Pivot pin for an eyelash curler, 500,000 a year. It holds a lever between two fixed cheeks and must let it turn freely for 5,000 squeezes.

Take the outer face of the near cheek as zero and measure inward:

| Layer | From – to | Hole |
|---|---|---|
| Near cheek | 0 – 0.92 mm | 2.2 mm |
| Lever with its spring washer | 0.92 – 3.96 mm | 2.2 mm |
| Far cheek | 3.96 – 4.88 mm | 1.7 mm |

The cheeks are 4.5 mm wide. The spring washer works only if the 3.04 mm between the cheeks is kept, so fastening the pin must not draw them together. The side load is about 50 N at a hard squeeze. Both ends are touched by fingers and seen. The pin is fitted before the tool is plated.

Setting a plain rivet would squeeze the cheeks onto the lever. This one has a shoulder: the 2.1 mm shank is 3.96 mm long under the head and ends against the far cheek's inner face. Only the 1.7 mm tenon goes through that cheek, and its tail is spun over to 2.6 mm across and 0.5 mm high. The cheek is held between shoulder and tail, and the lever's room stays at 3.04 mm.

The shank has 0.1 mm of play in its holes. Strength is no issue: half of the 50 N on the tenon's 2.3 mm², the smaller of the two sheared sections, is 11 MPa.

C10C cold-heading steel suits both steps, as it heads in two blows and its soft tail rolls without cracking. The head is a low dome, 3.3 mm across and 1 mm high, and the tail's edge is rounded, so neither end scratches. The rivet goes in bare and is plated with the tool.

CAD program (FreeCAD, mm):

```python
"""Rivet."""

import FreeCAD as App
import Part
from FreeCAD import Vector

WIRE = 2.3
FLAT_T = 0.4 * WIRE
WASHER_T = 0.5
WAVE_H = 0.7  # fitted height of the wave washer, which is 1 high when free; its friction keeps the lever from falling
ARM_GAP = WASHER_T + WAVE_H
ARM_FACE = ARM_GAP / 2 + FLAT_T
RIVET_HEAD_D, RIVET_HEAD_H, RIVET_RIM = 3.3, 1, 0.2
PIVOT_HOLE, PIVOT_PLAY = 2.2, 0.1
TENON_D, STAKE_D, STAKE_H = 1.7, 2.6, 0.5
RIVET_GRIP = 2 * (ARM_FACE + FLAT_T)
RIVET_D, RIVET_L = PIVOT_HOLE - PIVOT_PLAY, RIVET_GRIP - FLAT_T


def rivet_body():
    """The rivet from its domed head to its shoulder."""
    rise = RIVET_HEAD_H - RIVET_RIM
    crown_r = ((RIVET_HEAD_D / 2) ** 2 + rise**2) / (2 * rise)
    crown = Part.makeSphere(crown_r, Vector(0, 0, RIVET_HEAD_H - crown_r))
    head = Part.makeCylinder(RIVET_HEAD_D / 2, 2 * RIVET_HEAD_H).common(crown)
    shank = Part.makeCylinder(RIVET_D / 2, RIVET_L, Vector(0, 0, -RIVET_L))
    return head.fuse(shank)


tenon = Part.makeCylinder(TENON_D / 2, FLAT_T, Vector(0, 0, -RIVET_GRIP))
stake = Part.makeCylinder(STAKE_D / 2, STAKE_H, Vector(0, 0, -RIVET_GRIP - STAKE_H))
end_edge = min(stake.Edges, key=lambda e: e.CenterOfMass.z)
stake = stake.makeFillet(0.8 * STAKE_H, [end_edge])

result = rivet_body().multiFuse([tenon, stake]).removeSplitter()
Part.show(result)
```
